Each arm of a dumper's loading shovel is swung by a hydraulic ram that pushes on a short lever. The arm itself holds the outer end of the ram's pin. This part holds the inner end, so that the pin isn't loaded from one side only.

Across the machine, count outward from the outer face of the fixed pivot lug. The arm's pivot tube, 42 mm in diameter, starts at 1 mm and turns with the arm. The ram's eye, 38 mm in diameter, lies between 11 and 37 mm. The arm's plate starts at 38 mm. Nothing may rub.

Seen from the side, with the shovel on the ground, the ram's 20 mm pin is 73 mm behind the pivot and 45 mm below it. The ram pushes with 19 kN, shared equally between arm and cheek. Grit gets everywhere. Make 1,200 a year, two for each machine.

There are 10 mm between the pivot tube's end and the ram's eye. An 8 mm plate, set 1 mm in from the tube's end, leaves 1 mm to the eye and 2 mm to the fixed lug.

The outline is two circles joined by straight lines: 30 mm radius round the pivot tube, 22 mm round the pin, 86 mm apart. The tube's hole has 0.3 mm of play for welding. The pin's hole is 20 mm, in line with the one in the arm. Cut to size, the two wouldn't stay in line, because of the tube's play and the pull of the weld. So both are cut at 18 mm, and bored together to 20 mm after welding.

Half the thrust is 9.4 kN. On the pin's hole it presses with 59 MPa. Bending is worst beside the pivot tube. About 25 mm from the axis the plate is 55 mm wide, and 9.4 kN × 61 mm gives 142 MPa. S355 yields at 2.5 times that.

It is laser-cut, flat and the same for both sides of the machine.

CAD program (build123d, mm):

```python
"""Arm cheek, with its holes as finished.

x is forward and z up, from a point on the ground under the machine's track sprockets, so the pivot is at (648, 445).
y = 0 is the middle of the plate, 6 mm outward from the fixed lug's outer face.
"""

import math
from build123d import *

SEAM = 0.3  # play of a tube in the plate that it is welded into
SHOVEL_PIVOT = (648, 445)
SHOVEL_EYE = (575, 400)
PLATE_T = 8
RAM_PIN = 20
SHOVEL_BOSS_D = 42


def polar(centre, radius, angle):
    return centre[0] + radius * math.cos(math.radians(angle)), centre[1] + radius * math.sin(math.radians(angle))


def heading(a, b):
    return math.degrees(math.atan2(b[1] - a[1], b[0] - a[0]))


def contour(*circles):
    """A face whose edge runs anticlockwise round circles (x, y, r) like a belt: r < 0 is a hollow, no r a corner."""
    circles = [(*c, 0)[:3] for c in circles]
    ways = [heading(a, b) - math.degrees(math.acos((a[2] - b[2]) / math.dist(a[:2], b[:2]))) for a, b in zip(circles, circles[1:] + circles[:1])]
    edges = []
    for k, c in enumerate(circles):
        before, after, following = ways[k - 1], ways[k], circles[(k + 1) % len(circles)]
        if c[2]:
            turn = (after - before) % 360 - 360 * (c[2] < 0)
            edges.append(Edge.make_three_point_arc(*(polar(c, c[2], a) for a in (before, before + turn / 2, after))))
        edges.append(Edge.make_line(polar(c, c[2], after), polar(following, following[2], after)))
    return Face(Wire(edges))


def holes(d, *places):
    with Locations(*places):
        Circle(d / 2, mode=Mode.SUBTRACT)


with BuildPart() as cheek:
    with BuildSketch(Plane.XZ):
        add(contour((*SHOVEL_EYE, 22), (*SHOVEL_PIVOT, 30)))
        holes(SHOVEL_BOSS_D + SEAM, SHOVEL_PIVOT)
        holes(RAM_PIN, SHOVEL_EYE)
    extrude(amount=PLATE_T / 2, both=True)

result = cheek.part
```
